A robot's track is driven by two toothed discs side by side. This is the one that receives the motor's torque.
- Drive: a 7.9 mm shank with one flat 3 mm from its centre; 0.3 N m rated, 0.9 N m in brief stalls.
- Partner disc: 18 mm away, joined by three M3 pillars on a 10 mm radius.
- Track: 10 mm pitch, twelve links to a full circle. Their mid-link pin line runs at 18.66 mm radius and their inner face at 17.26 mm. Each link offers a window 5.8 mm long and 3 mm wide.
- Dust and grit from classroom floors get in.
- 2,000 a year, light and cheap to make.

The window is 3 mm wide, so 2 mm sheet runs in it with 0.5 mm each side. A flat laser-cut disc in 5052-H32 then needs no machining: teeth, drive hole and pillar holes come from one cut.

Twelve teeth are 5.2 mm wide at the root, 0.3 mm clear at each end of the 5.8 mm window, and narrow towards a rounded tip at 21 mm radius so that they enter and leave freely. The rim, at 17.2 mm, supports the links just inside their inner face.

The D-shaped hole has 0.1 mm of clearance round the shank, so the shank turns at least 2 degrees before it bears, and then with only one edge of its flat. At stall, 0.9 N m on that edge's arm of 2.57 mm presses 350 N on a line 2 mm long. This is more than the sheet bears at its yield of 193 MPa, so the edge beds in until a strip about 1.2 mm wide carries the load, by then some 450 N on an arm of 2 mm. Each reversal works on the play that this leaves, so repeated stalls need a test.

Three curved windows between the pillar holes take out weight and leave 3 mm of rim.

The part in CadQuery (millimetres):

```python
"""Inner sprocket disc. Takes the torque from the coupling's flat."""

import math
import cadquery as cq

SHEET = 2
CLEAR = {2: 2.2, 2.5: 2.7, 3: 3.4, 4: 4.5}  # clearance holes
LINK_PITCH = 10
TEETH = 12
LINK_R = LINK_PITCH / 2 / math.tan(math.pi / TEETH)
RIM_R = 17.2
TOOTH_R = 21
WHEEL_PILLAR_R = 10
SHANK_D, SHANK_FLAT = 7.9, 3
WINDOW_R, WINDOW_W = 11.7, 5


def d_section(diameter, flat):
    r = diameter / 2
    y = math.sqrt(r**2 - flat**2)
    return cq.Workplane("XY").moveTo(flat, y).threePointArc((-r, 0), (flat, -y)).close()


def polar(radius, angle):
    return radius * math.cos(math.radians(angle)), radius * math.sin(math.radians(angle))


WHEEL_HOLES = [polar(WHEEL_PILLAR_R, 120 * k) for k in range(3)]


def wheel_disc():
    """Rim, three windows and three pillar holes."""
    disc = cq.Workplane("XY").circle(RIM_R).extrude(SHEET)

    tooth = (
        cq.Workplane("XY")
        .polyline([
            (RIM_R - 1, -2.6), (LINK_R, -2.6), (TOOTH_R, -1.5),
            (TOOTH_R, 1.5), (LINK_R, 2.6), (RIM_R - 1, 2.6),
        ])
        .close()
        .extrude(SHEET)
        .edges("|Z").filter(lambda e: abs(e.Center().x - LINK_R) < 0.1).fillet(3)
        .edges("|Z and >X").fillet(0.6)
    )
    for k in range(TEETH):
        disc = disc.union(tooth.rotate((0, 0, 0), (0, 0, 1), 360 / TEETH * k))

    inner, outer = WINDOW_R - WINDOW_W / 2, WINDOW_R + WINDOW_W / 2
    window = (
        cq.Workplane("XY")
        .moveTo(*polar(outer, 38))
        .threePointArc(polar(outer, 60), polar(outer, 82))
        .tangentArcPoint(polar(inner, 82), relative=False)
        .threePointArc(polar(inner, 60), polar(inner, 38))
        .tangentArcPoint(polar(outer, 38), relative=False)
        .close()
        .extrude(SHEET)
    )
    for k in range(3):
        disc = disc.cut(window.rotate((0, 0, 0), (0, 0, 1), 120 * k))

    holes = cq.Workplane("XY").pushPoints(WHEEL_HOLES).circle(CLEAR[3] / 2).extrude(SHEET)
    return disc.cut(holes)


result = wheel_disc().cut(d_section(SHANK_D + 0.2, SHANK_FLAT + 0.1).extrude(SHEET))
```
